- Lower shell of a pool cleaner's turning valve unit. It holds a soft valve's inlet and is the unit's lower bearing.
- Datum: lower end face, where the valve's 41.6 mm flange stops; heights upward.
- Valve: sealing ribs 38.6 mm across at 4, 8 and 12. Its waist, 37 x 9.6 mm outside at 64, beats open and shut.
- ASA socket: 42.5 mm bore at 0, opening 0.6 degrees a side, to 19.
- Upper shell's spigot, from 60 to 78: 48.8 mm across with an O-ring of 1.5 mm cord at 63 (groove floor 46.7); 49.4 mm above 66. On two opposite sides it has three barbs, 3 wide, 3.4 high, 0.7 proud, 7.5 apart, at 69. Its shoulder lies at 78.
- The unit passes a 55.9 mm opening.
- 7 N sideways in the socket; suction presses the shells together with 74 N.
- Sandy, chlorinated water; 40,000 a year.

The nose turns in an ASA socket, and ASA on ASA would scuff, so it is moulded in polypropylene. Its journal is 42 mm across at the foot and follows the socket's taper with 0.25 mm of play all round. The wall there is 2.5 mm.

The 37 mm bore squeezes each of the valve's ribs by about 0.7 mm. Above the journal the shell swells to 54.4 mm, which gives the waist room to beat and still passes the 55.9 mm opening.

The O-ring seals in a 49 mm bore. Above it the bore steps out to 49.6 mm, so that the ring passes the snap windows without being cut. Three windows on each side, 4 x 3.8 mm, take the barbs. They only hold the shells together in the hand, because suction closes the joint in use. The bore widens upward, so one core forms it.

The model, in build123d:

```python
"""Inner body nose. The inner body's lower half, which holds the diaphragm's inlet and runs in the body's socket; polypropylene slides on the ASA without scuffing.
Z = 0 lies 2 mm above the lower end face, so every station here is 2 less than the brief's height."""

import math
from build123d import *

DRAFT = 0.6
PLAY = 0.25
NOSE_S, NOSE_R, NOSE_BORE_R, FLARE_S, BULGE_S, BULGE_R = -2, 21, 18.5, 19, 54, 27.2
JOINT_S, JOINT_R = 76, 26.6
SPIGOT_S = 58
SPIGOT_R = 24.5
SPIGOT_STEP_S = 64
SPIGOT_STEP = 0.3
BARBS = 3
BARB_S = 67
BARB_PITCH = 7.5
BARB_W = 3
BARB_H = 3.4
TAN_DRAFT = math.tan(math.radians(DRAFT))


def outline(points, plane=Plane.XZ):
    """A closed sketch through the points; a point in a list of its own is the middle of an arc."""
    with BuildSketch(plane) as sketch:
        with BuildLine():
            ring = [*points, points[0]]
            for k, (a, b) in enumerate(zip(ring, ring[1:])):
                if isinstance(b, list):
                    ThreePointArc(a, b[0], ring[k + 2])
                elif not isinstance(a, list):
                    Line(a, b)
        make_face()
    return sketch.sketch


def bore_r(s):
    return NOSE_R + PLAY + (s - NOSE_S) * TAN_DRAFT


def drafted(r, length):
    """The radius that a core of radius r has grown to after that length."""
    return r + length * TAN_DRAFT


def spigot_seat(s):
    """The nose's bore above its step, wide enough for the O-ring to pass the snap windows unharmed."""
    return drafted(SPIGOT_R + SPIGOT_STEP, s - SPIGOT_STEP_S)


NOSE_BORE = [(spigot_seat(JOINT_S) + 0.4, JOINT_S), (spigot_seat(JOINT_S), JOINT_S - 0.8), (spigot_seat(SPIGOT_STEP_S), SPIGOT_STEP_S + 0.6), (SPIGOT_R + 0.03, SPIGOT_STEP_S - 0.4), (SPIGOT_R - 0.03, SPIGOT_S),
             (SPIGOT_R - 0.3, BULGE_S - 2), (drafted(NOSE_BORE_R, FLARE_S + 3), FLARE_S + 1), (NOSE_BORE_R, NOSE_S)]

journal = bore_r(FLARE_S) - PLAY
with BuildPart() as nose:
    revolve(outline([(NOSE_R - 0.5, NOSE_S), (NOSE_R, NOSE_S + 1), (journal, FLARE_S), [(BULGE_R - 1.7, BULGE_S - 13)], (BULGE_R, BULGE_S + 5), [(BULGE_R - 0.1, BULGE_S + 13)], (JOINT_R, JOINT_S)] + NOSE_BORE), Axis.Z)
    for way in (1, -1):
        with BuildSketch(Plane.YZ.offset(way * (BULGE_R + 1))):
            with Locations((0, BARB_S)):
                with GridLocations(BARB_PITCH, 0, BARBS, 1):
                    Rectangle(BARB_W + 1, BARB_H + 0.4)
        extrude(amount=-way * 6, taper=1, mode=Mode.SUBTRACT)

result = nose.part
```
